On a survey drone whose hull is two 1.5 mm plates held 41 mm apart, this part stands between the plates and carries a landing leg's bracket on its outer face. Measured from the lower plate's top and the part's middle, the plates offer three M3 clearance holes each at y = -9, 0 and 9 mm, the lower plate also has a hole and a slot for 2.5 × 8 mm dowels at y = ±18, and the bracket, 4.8 mm thick and reaching from 16 to 40.8 mm up, takes M3 × 12 screws at y = ±18, 22 and 35 mm up. A hard landing puts 65 N m on the outer face, tipping the bracket's top inward, and every gram counts; 200 are needed a year.

The moment has to pass from four bracket screws into two thin plates, so I make one solid upright, 8 × 48 × 41 mm, milled from 6061 flat bar.

About the bracket's top edge, each lower screw pulls with roughly 1.6 kN. The 8 mm thickness gives the M3 × 12 screws their full 7.2 mm of thread. Each end has three M3 threads, and the lower end two press holes for the dowels, drilled in a jig so that they match the plates.

A 26 × 18 mm window saves 9 g. Its height stops 2 mm short of the drilled ends of the threads above and below. Beside the lower bracket screws 16 mm of width remain. The plates react with 65 N m / 41 mm = 1,585 N, and over 22 mm that bends this section to about 204 MPa, below the yield of 6061-T6 but not by much. The window can't grow wider.

The model, in CadQuery:

```python
"""Leg post. Stands between the plates and carries a leg's bracket. z = 0 lies 29 mm above the lower plate's top"""

import cadquery as cq

PITCH = {2: 0.4, 2.5: 0.45, 3: 0.5, 4: 0.7}  # ISO 261 coarse threads
PRESS = 0.02
LEAD_IN = 0.5
PLATE, DECK_LOW, DECK_HIGH = 1.5, -29, 12
ROOT_TAP = 7.5
DOWEL = (2.5, 8)
POST_DOWELS = (-18, 18)
POST_T = 8
POST_W = 48
POST_SCREWS = (-9, 0, 9)
POST_WINDOW = (26, 18)
POST_WINDOW_Z = -8.5
BRACKET_SCREWS = [(y, z) for y in (-18, 18) for z in (-7, 6)]
WINDOW_CORNER = 6
DOWEL_DEPTH = DOWEL[1] - PLATE + LEAD_IN


def tapped(body, face, places, size, depth):
    """Blind threads, drilled four pitches deeper."""
    return (
        body.faces(face)
        .workplane(origin=(0, 0, 0))
        .pushPoints(places)
        .cboreHole(size - PITCH[size], size, depth, depth + 4 * PITCH[size])
    )


ends = [(0, y) for y in POST_SCREWS]

window = (
    cq.Workplane("XY", origin=(0, 0, POST_WINDOW_Z))
    .box(POST_T, *POST_WINDOW)
    .edges("|X")
    .fillet(WINDOW_CORNER)
)

post = (
    cq.Workplane("XY", origin=(0, 0, DECK_LOW))
    .box(POST_T, POST_W, DECK_HIGH - DECK_LOW, centered=(True, True, False))
    .cut(window)
    .faces(">X")
    .workplane(origin=(0, 0, 0))
    .pushPoints(BRACKET_SCREWS)
    .hole(3)
    .faces("<Z")
    .workplane(origin=(0, 0, 0))
    .pushPoints([(0, y) for y in POST_DOWELS])
    .hole(DOWEL[0] - PRESS, DOWEL_DEPTH)
)
post = tapped(post, ">Z", ends, 3, ROOT_TAP)
post = tapped(post, "<Z", ends, 3, ROOT_TAP)

result = post
```
